Five acid lines, a water line and four cables run up through the hollow shaft of a robot's shoulder gear. That shaft turns at over 600 rpm, and nothing may rub on it. We need a liner that turns with the arm instead; 120 a year.

Heights are from the top face of the arm housing's web, on the joint's axis. The web has an 18 mm bore from 0 to −8 and is open wider below. The shaft has a 19 mm bore and reaches from −10 to −86. At −91 is the rim of a funnel, 78 mm wide inside, which must catch anything that leaks down the liner.

The bundle needs a bore of 15.8 mm or more. It twists by up to 90° each way as the arm swings, thousands of times a year, so it must find no sharp edge. Screw heads begin 24 mm from the axis.

Space decides the wall. Between a 19 mm shaft and a 15.8 mm bundle there are 1.6 mm on each side. I give 0.6 to the running gap and 0.9 to the wall, which makes a tube 17.8 mm outside and 16 inside. So thin and nearly 100 mm long, it should be stiff, and stainless 304 tube is.

Only the top 8 mm are larger, 18.03 mm, and are pressed into the web. A Ø22 flange, 2.5 mm thick, stops the tube at the right depth and keeps it from sliding down into the gear.

The lower end is at −94, 3 mm below the funnel's rim, so leaks drip inside it.

Both mouths are rounded where the lines bend over them: 2 mm at the top, where the flange gives the metal, and 0.6 mm below, all that the wall allows. Lips and bore are PTFE-coated, to let the bundle twist without wear.

The model, in CadQuery:

```python
"""Guide tube. Keeps the lines off the reducer's fast hollow shaft, 0.6 clear of it. It is pressed in up to its flange; both lips are round, and coated like the bore. Here z counts from the bench: the web's top face, the brief's 0, is at z = 549."""

import cadquery as cq

PILOT_DEPTH = 3.5
SHOULDER_WEB = (537, 549)
GUIDE_TUBE, GUIDE_FLANGE, GUIDE_TUBE_Z = (18, 16), 22, 455
LIP_BOTTOM, LIP_TOP = 0.6, 2

(d, bore), (low, high) = GUIDE_TUBE, SHOULDER_WEB
top = high + 2.5

result = (
    cq.Workplane("XZ")
    .moveTo(bore / 2 + LIP_BOTTOM, GUIDE_TUBE_Z)
    .lineTo((d - 0.2) / 2, GUIDE_TUBE_Z)
    .lineTo((d - 0.2) / 2, low + PILOT_DEPTH)
    .lineTo((d + 0.03) / 2, low + PILOT_DEPTH + 0.5)
    .lineTo((d + 0.03) / 2, high)
    .lineTo(GUIDE_FLANGE / 2, high)
    .lineTo(GUIDE_FLANGE / 2, top)
    .lineTo(bore / 2 + LIP_TOP, top)
    .tangentArcPoint((bore / 2, top - LIP_TOP), relative=False)
    .lineTo(bore / 2, GUIDE_TUBE_Z + LIP_BOTTOM)
    .tangentArcPoint((bore / 2 + LIP_BOTTOM, GUIDE_TUBE_Z), relative=False)
    .close()
    .revolve(360, (0, 0, 0), (0, 1, 0))
)
```
